A float swings above a pool cleaner to keep it upright. Design what carries it. The owner should be able to take it off with nothing more than pliers.

Datum: the pivot axis, on the cleaner's middle plane.
- Bearings in the body: bores of 5.35 to 5.5 mm, from 6.2 to 14 mm either side of the middle. They open into a well 12.4 mm wide and 10 mm across, which slim pliers can reach. Beside the bearings, ribs and a tube socket stand out as far as 18.7 mm from the middle.
- Float: 80 mm in diameter, 51 mm wide, centred 173 mm from the pivot. It has a blind socket in each side, 4.86 mm wide and 4.9 deep, and may spin.
- A 32 mm tube runs past, its axis 25 mm from the pivot. The float comes to rest on it.
- From there it swings 110°, to a crest on the body.

The float lifts with about 1.5 N. Chlorine, sun and knocks.

Both the float and the bearings want pins that spring in from the sides, so I make one hairpin in polypropylene, parted in its own plane. Its legs are 7 by 4.4 mm and stand 53.6 mm apart inside, 1.3 mm clear of the float on each side.

**Pivot.** Each leg ends in a 5 mm pin, split and barbed. The barbs are 6.4 mm across and open in the well, where slim pliers can pinch them to take the arm off. Flats leave them 3 mm wide, so they close through the bore.

**Spring.** A pin's tip stands 2 mm from the middle. To pass the ribs and the socket on its way in, it moves out 16.7 mm. On the 98 mm of leg below the brace that is 3 × 16.7 × 2.2 / 98² = 1.15 % strain, which PP takes.

**Brace.** A 4.5 mm bar joins the legs 98 mm up. With the float on the tube, it still clears the tube by 2.6 mm. It flares into each leg.

**Float pins.** They are 4.5 mm in diameter and 4.5 mm deep in their sockets, so the float turns freely.

CAD program (CadQuery, mm):

```python
"""Float arm. A hairpin with one brace; its legs spring over the float, and their split pins click through the bearings into the well of the body."""

import cadquery as cq

PIVOT_BOSS_HALF = 14
WELL_HALF = 6.2
FLOAT_HALF = 25.5
FLOAT_AT = 173
ARM_HALF, ARM_LENGTH, ARM_SECTION, BRACE_AT, BRACE_FLARE = 29, 230, (7, 4.4), 98, 9
PIN_D = 4.5
PIVOT_GRIP = 12
FLOAT_GRIP = 4.5
KNOB_D = 8.5
KNOB_L = 3.2
PIVOT_D, BARB_D, BARB_FLATS, SPLIT_W, SPLIT_L = 5, 6.4, 3, (1.6, 2.6), 10.5  # split and barbed pivot pins
ELBOW_WEB, DIMPLE_PIN = 3.6, 2


def outline(*points):
    """A closed sketch through points; a third number rounds that corner."""
    corners = [p[:2] for p in points]
    sketch = cq.Sketch().polygon(corners + corners[:1])
    for x, y, radius in (p for p in points if len(p) == 3):
        sketch = sketch.vertices(cq.selectors.NearestToPointSelector((x, y, 0))).fillet(radius).reset()
    return sketch


inner = ARM_HALF - ARM_SECTION[1] / 2
loop = (
    cq.Workplane("YZ")
    .moveTo(-ARM_HALF, 0)
    .lineTo(-ARM_HALF, ARM_LENGTH - ARM_HALF)
    .threePointArc((0, ARM_LENGTH), (ARM_HALF, ARM_LENGTH - ARM_HALF))
    .lineTo(ARM_HALF, 0)
)
arm = cq.Workplane("XY").center(0, -ARM_HALF).slot2D(*ARM_SECTION).sweep(loop)
arm = arm.union(cq.Workplane("XZ", origin=(0, 0, BRACE_AT)).circle(PIN_D / 2).extrude(ARM_HALF, both=True))

for hand in (1, -1):  # the brace flares into each leg
    foot = hand * (inner + 1)
    flare = outline(
        (foot, -BRACE_FLARE),
        (foot, BRACE_FLARE),
        (foot - hand * 2, 2.2, 5),
        (foot - hand * BRACE_FLARE, 1),
        (foot - hand * BRACE_FLARE, -1),
        (foot - hand * 2, -2.2, 5),
    )
    arm = arm.union(cq.Workplane("YZ", origin=(0, 0, BRACE_AT)).placeSketch(flare).extrude(1.4, both=True))

for hand in (1, -1):
    pin = cq.Plane((0, 0, 0), (0, 0, 1), (-hand, 0, 0))
    knob, eye = PIVOT_BOSS_HALF + 0.12, ARM_SECTION[0] / 2 + 0.1
    tip, catch = PIVOT_BOSS_HALF - PIVOT_GRIP, WELL_HALF - 0.1
    pivot = outline(
        (0, tip),
        (PIVOT_D / 2 - 0.3, tip),
        (BARB_D / 2, catch - 0.8),
        (BARB_D / 2, catch),
        (PIVOT_D / 2, catch),
        (PIVOT_D / 2, knob),
        (KNOB_D / 2, knob + 0.2, 1),
        (KNOB_D / 2, knob + KNOB_L - 0.8, 1.2),
        (PIN_D / 2, knob + KNOB_L),
        (PIN_D / 2, inner - 0.05),
        (eye, inner + 0.1, 1),
        (eye, inner + ARM_SECTION[1] + 0.05, 2),
        (0, inner + ARM_SECTION[1] + 0.05),
    )
    arm = arm.union(cq.Workplane(pin).placeSketch(pivot).revolve(360, (0, 0, 0), (0, 1, 0)))

    root, mouth = (w / 2 for w in SPLIT_W)
    split = outline(
        (-mouth, tip - 0.1),
        (mouth, tip - 0.1),
        (root, tip + SPLIT_L, 0.7),
        (-root, tip + SPLIT_L, 0.7),
    )
    arm = arm.cut(cq.Workplane(pin).placeSketch(split).extrude(BARB_D, both=True))

    float_pin = outline(
        (0, FLOAT_HALF - FLOAT_GRIP),
        (PIN_D / 2, FLOAT_HALF - FLOAT_GRIP, 1),
        (PIN_D / 2, ARM_HALF),
        (0, ARM_HALF),
    )
    float_plane = cq.Plane((0, 0, FLOAT_AT), (0, 0, 1), (-hand, 0, 0))
    arm = arm.union(cq.Workplane(float_plane).placeSketch(float_pin).revolve(360, (0, 0, 0), (0, 1, 0)))

# flats let the pinched barbs pass the bore
arm = arm.cut(
    cq.Workplane("XY").rarray(BARB_FLATS + BARB_D, 1, 2, 1).box(BARB_D, 2 * WELL_HALF, 2 * BARB_D)
)

for hand in (1, -1):  # a dimple in each face thins the elbows
    face = cq.Plane((hand * ELBOW_WEB / 2, 0, 0), (0, 1, 0), (hand, 0, 0))
    arm = arm.cut(
        cq.Workplane(face)
        .rarray(2 * ARM_HALF - 0.6, 1, 2, 1)
        .circle(DIMPLE_PIN / 2)
        .extrude(ARM_SECTION[0], taper=-2)
    )

result = arm
```
